To change feeds, a lever moves a sliding set of gears up and down its upright shaft. A brass shoe on the lever's arm runs in a groove round the set. This ring forms the groove's upper side, and the whole set hangs on the shoe by it.

- Hub of the set: 29.03 mm in diameter; the ring is pressed on.
- Groove: its floor is a neck of 38 mm, whose top end the ring rests on; its lower side is a flange of 52 mm.
- Shoe: 22 mm wide; it reaches in almost to the neck.
- A retaining clip above takes its place from the ring's height.
- Load: up to 250 N upward from the shoe when the lever is forced. The set turns at up to 420 rpm against the still shoe.
- Greased now and then; 300 a year.

Why a separate ring at all? It leaves the groove open at the top until assembly, and lets me choose a hard material for the face that carries the set.

The outside is 52 mm, the same as the flange below, so both sides of the groove offer the shoe 7 mm of face beyond the neck. The bore is 29 mm, for the press fit on the hub.

At 3.5 mm thick, the overhang is strong enough. If 250 N act in the middle of the 7 mm, over the shoe's width of 22 mm, the bending stress at the bore is about 45 MPa.

Wear matters more than strength, because the ring rubs on the shoe at about 1 m/s with little grease. I turn it from 42CrMo4 and nitride it, so that the brass shoe wears first. Both outer edges have a 0.5 mm chamfer, so they do not cut the shoe.

The part in CadQuery (millimetres):

```python
"""Feed shift ring."""

import cadquery as cq

# diameters of the ring's bore and outside
seat = 29
rim = 52
SHIFT_RING_T = 3.5
edge = 0.5

# Both ends are chamfered.
result = (
    cq.Workplane("XY")
    .circle(rim / 2)
    .extrude(SHIFT_RING_T)
    .faces("<Z or >Z")
    .edges()
    .chamfer(edge)
    .cut(cq.Workplane("XY").circle(seat / 2).extrude(SHIFT_RING_T))
)
```
